Behind the nose of a car charging connector, this part keeps seven contacts in place and ties the nose to the handle. With depths from the nose's rim, the nose's stub is 53.3 mm across with a flat 19.6 mm toward +y, and ends at 49 mm; it passes a 53.7 mm opening in the handle's front wall, whose rear face leans from 42.55 mm at x = 0 to 42.85 mm at x = ±29. The handle closes round the stub in two halves, and the nose's shoulder, at 38.5 mm, is 0.05 mm in front of the wall at the middle. Three bosses in the stub, level with its end, take 2.9 mm thread-forming screws at (±19.5, -11.5) and (0, 15.5). The contacts' collars end at 47 mm: earth at the centre and power at (±16, 0) and (±8, -13.9) have 10.2 mm collars and 4 mm barrels, two signal contacts at (±8, 11.2) have 6.4 and 2.8 mm. A 3.2 mm resistor follows one signal barrel, its lead running beside the earth core. The handle leaves an oval, 28 mm toward the flat and 30.5 mm on the other sides. It bears 100 N from a yanked lead, at 400 V and -25 to +40 °C; 20,000 a year.

One moulding does both jobs: a plate holds the contacts, and a rim round it catches the handle's wall. Glass-filled PA6 is stiff enough for that, and the V0 grade suits a place among 400 V contacts.

The 3 mm plate seats on the stub's end at 49 mm. From it a rim 1.9 mm thick reaches forward to 42.9 mm. That is 0.35 mm behind the wall at the middle and 0.05 mm at the sides, where the wall leans back, so the handle has hardly any play. At 57.6 mm across, the rim overlaps the opening and still fits the room.

Seven spigots, 10 and 6.2 mm across, enter the nose's bores by 2 mm, stop the collars and stand between the poles. Their holes are 4.8 mm for power and 3.6 mm for signals, which also lets the resistor through. The earth hole is 6 mm, for core and resistor lead side by side.

Three 2.9 mm screws hold it. A straight yank puts 100 / 3 = 33 N on each on average; one at an angle puts more, which is to be tested.

The part in OpenSCAD (millimetres):

```openscad
// Retainer. Threaded on the cores before the sockets are crimped on; the earth core shares its hole with the coding resistor's lead.

$fn = 96;

DRAFT = 0.7;  // of bores, bosses and ribs
CLEAR = 3.2;
WELL_D = 51.8;
WELL_FLAT = 18.9;
SHOULDER_Z = 38.5;
SPIGOT = 0.8;
COLLAR_END = 47;
NOSE_END = 49;
RETAINER_T = 3;

// [collar, hole] diameters
POWER = [10.2, 4.8];
SIGNAL = [6.4, 3.6];
EARTH = [10.2, 6];

WAYS = [
    [EARTH, [0, 0]],         // PE
    [POWER, [-16, 0]],       // L1
    [POWER, [-8, -13.9]],    // L2
    [POWER, [8, -13.9]],     // L3
    [POWER, [16, 0]],        // N
    [SIGNAL, [8, 11.2]],     // CP
    [SIGNAL, [-8, 11.2]]     // PP
];
RETAINER_SCREWS = [[-19.5, -11.5], [19.5, -11.5], [0, 15.5]];
HANDLE_X = SHOULDER_Z + 0.05;
FRONT_WALL = 4;

rim = HANDLE_X + FRONT_WALL + 0.35;
back = NOSE_END + RETAINER_T;
eps = 0.01;

function lean(height, angle = DRAFT) = abs(height) * tan(angle);

// A drafted boss or core pin: d across at z = tip, wider at z = root.
module post(d, tip, root) {
    translate([0, 0, tip])
        cylinder(h = root - tip, d1 = d, d2 = d + 2 * lean(root - tip));
}

// The outline of the well, grown by so much.
module flatted(grow) {
    r = 3 + grow;
    offset(r = r, $fn = 192) offset(delta = -r)
        difference() {
            circle(WELL_D / 2 + grow, $fn = 192);
            translate([-WELL_D, WELL_FLAT + grow])
                square([2 * WELL_D, WELL_D]);
        }
}

// That outline drawn from z to another height, where it is smaller.
module flatted_prism(grow, z, to, taper = 0.6) {
    slice = 0.001;
    hull() {
        translate([0, 0, z])
            linear_extrude(slice) flatted(grow);
        translate([0, 0, to - slice])
            linear_extrude(slice) flatted(grow - lean(to - z, taper));
    }
}

// its rim and the nose's shoulder hold the handle's front wall between them
module retainer() {
    difference() {
        union() {
            difference() {
                flatted_prism(SPIGOT + 2.1, rim, back);
                flatted_prism(SPIGOT + 0.2, rim - eps, NOSE_END);
            }
            // spigots enter the nose's bores, hold the collars and part the poles
            for (way = WAYS)
                translate(way[1])
                    post(way[0][0] - 0.2, COLLAR_END, NOSE_END + eps);
        }
        for (way = WAYS)
            translate(way[1])
                post(way[0][1], COLLAR_END - eps, back + eps);
        for (place = RETAINER_SCREWS)
            translate([place[0], place[1], NOSE_END - eps])
                cylinder(h = RETAINER_T + 2 * eps, d = CLEAR);
    }
}

retainer();
```
